- Job: one link of a toy robot's track. 26 identical links hinge into a closed loop.
- Datum: the first hinge axis. X runs across the track, Y along it, Z toward the wheels.
- Next link: parallel hinge axis at Y = 11.5 mm.
- Large wheels: 10 notches, 2.7 wide, on an 18.61 radius; flange 4 wide and 42 across, centred on X = 0; rim 32 across, 16 wide.
- Small wheel: 6 notches on an 11.5 radius; flange 4 wide, 26 across; rim 16 across, 12 wide.
- Floor: 5.4 below the hinge axes.
- The path measures about 299.4 mm and has no tensioner.
- Drive: at most 0.12 N m at a large wheel.
- Children close and open the loop by hand.
- Dry floors and short carpet.
- 5.2 million a year.

The peak pull is 0.12 / 0.0186 = 6.5 N, and the hinge must also snap by hand, so I choose acetal, injection moulded.

A 2.4 mm bar seats in the wheels' notches. Two cheeks carry it, 4.8 apart, and guide the 4 mm flange with 0.4 a side. Outside them, two clips of the neighbouring link hold the same bar. Their bores are 2.6, so each hinge gives 0.1, and 26 links span 299.0 to 301.6 when pulled. The mouths are 2.3 wide and face the wheels, square to the pull. Each clip takes 3.2 N: 3.2 × 1.8 / (2 × 1² / 6) = 17 MPa in its 1 mm arm.

The snap sets the mouths' width. The bar must open the mouth by 0.1, nearly all of it in the free arm, which is 1 thick and about 2.4 long: 1.5 × 1 × 0.1 / 2.4² = 2.6% strain, where acetal bears about 3% time after time. A mouth 1.8 wide would have to open by 0.6, in an arm about 2.7 long: 1.5 × 1 × 0.6 / 2.7² = 12%. Such clips would stay bent or crack in children's hands. The 0.1 still keeps the bar in, as the pull is square to the mouth.

The 1.1 mm plate lies 3.6 below the hinges and clears the large flange by 0.3. A tongue covers part of the gap at the next hinge. Tapered ribs reach the floor. There are two 4.85 holes, 16 apart.

The mould parts at the plate, its lower half rises under the bar, and two slides form the clips.

The model, in build123d:

```python
"""Track link."""

import math
from functools import cache
from build123d import *

RIGHT, LEFT = SIDES = -1, 1
ON_BASE = (Align.CENTER, Align.CENTER, Align.MIN)
CUT = Mode.SUBTRACT
PITCH = 8
HOLE_D = 4.85
COUNTERBORE_D = 6.2
DRAFT = 0.6
LEAN = math.tan(math.radians(DRAFT))
AXLE_HEIGHT = 24
LINK_W = 38
LINK_PITCH = 11.5  # at this pitch the loop closes round the three wheels without a tensioner
LINK_BAR_D, LINK_INSIDE, LINK_PLATE, LINK_RIBS, LINK_PLAY = 2.4, 3.6, 1.1, 6, 0.1
SPROCKET_TEETH = 10
TOP_TEETH = 6
PITCH_RADIUS = {teeth: LINK_PITCH / 2 / math.sin(math.pi / teeth) for teeth in (SPROCKET_TEETH, TOP_TEETH)}
LINK_HEIGHT = AXLE_HEIGHT - PITCH_RADIUS[SPROCKET_TEETH]  # from the hinges to the floor


def post(radius, low, high, draft=1):
    """A round boss or core between two heights that has that radius at low; draft -1 widens it upward."""
    with BuildPart() as solid:
        with Locations((0, 0, low)):
            Cone(radius, radius - draft * LEAN * (high - low), high - low, align=ON_BASE)
    return solid.part


def rectangle(x0, x1, y0, y1, radius=0):
    with BuildSketch() as sketch:
        with Locations(((x0 + x1) / 2, (y0 + y1) / 2)):
            RectangleRounded(abs(x1 - x0), abs(y1 - y0), radius) if radius else Rectangle(abs(x1 - x0), abs(y1 - y0))
    return sketch.sketch


@cache
def make_track_link():
    """Its bar lies along X at the origin, its two clips and its tongue a pitch further along Y; +Z faces the wheels."""
    inside, outside, bar, middle = -LINK_INSIDE, -LINK_INSIDE - LINK_PLATE, LINK_BAR_D / 2, LINK_PITCH / 2
    cheek, clip, clip_r, tongue, window = 3.2, 5.3, 2.3, 4, 6.6

    def ribs(*places):
        with BuildSketch(Plane.YZ) as section, Locations(*[(y, 0) for y in places]):
            Polygon((-0.8, outside), (-0.4, -LINK_HEIGHT), (0.4, -LINK_HEIGHT), (0.8, outside), align=None)
        return section.sketch

    with BuildPart() as part:
        extrude(ribs(middle - LINK_RIBS / 2, middle + LINK_RIBS / 2), amount=LINK_W / 2, both=True)
        Box(2 * window, 2 * LINK_PITCH, 2 * PITCH, mode=CUT)
        extrude(ribs(middle, LINK_PITCH), amount=tongue, both=True)
        with BuildSketch(Plane.XY.offset(outside)):
            add(rectangle(-LINK_W / 2, LINK_W / 2, 0.15, LINK_PITCH - 0.15))
            add(rectangle(-tongue, tongue, middle, LINK_PITCH + 2.2))
            Rectangle(2 * window, 5.6, mode=CUT)
        extrude(amount=LINK_PLATE)
        with Locations((-PITCH, middle), (PITCH, middle)):
            add([post(3.3, inside, 0.4), post(3.6, -LINK_HEIGHT, outside, -1)])
            add(post(HOLE_D / 2, outside, 1, -1), mode=CUT)
            with Locations((0, 0, outside - 1)):
                Cylinder(COUNTERBORE_D / 2 - 0.1, 2, mode=CUT)
        for s in SIDES:
            with BuildSketch(Plane.YZ.offset(s * cheek)):
                Circle(1.6)
                Polygon((0, -1.6), (2.8, -1.6), (2.8, inside), (8.8, inside), (7.8, 0.4), (0, 1.6), align=None)
            extrude(amount=0.8, both=True)
            with BuildSketch(Plane.YZ.offset(s * clip)), Locations((LINK_PITCH, 0)):
                Circle(clip_r)
                Polygon((-clip_r, 0), (-clip_r, inside), (-0.15, inside), (1.4, -1.8), align=None)
                Circle(bar + LINK_PLAY, mode=CUT)
                # the mouth is 0.1 narrower than the bar, which strains the free arm by less than 3% at the snap
                Polygon((1.15, 0), (1.15, 1.3), (1.5, 2.6), (-1.5, 2.6), (-1.15, 1.3), (-1.15, 0), align=None, mode=CUT)
            extrude(amount=1, both=True)
        Cylinder(bar, 2 * clip + 2, rotation=(0, 90, 0))
    return part.part


result = make_track_link()
```
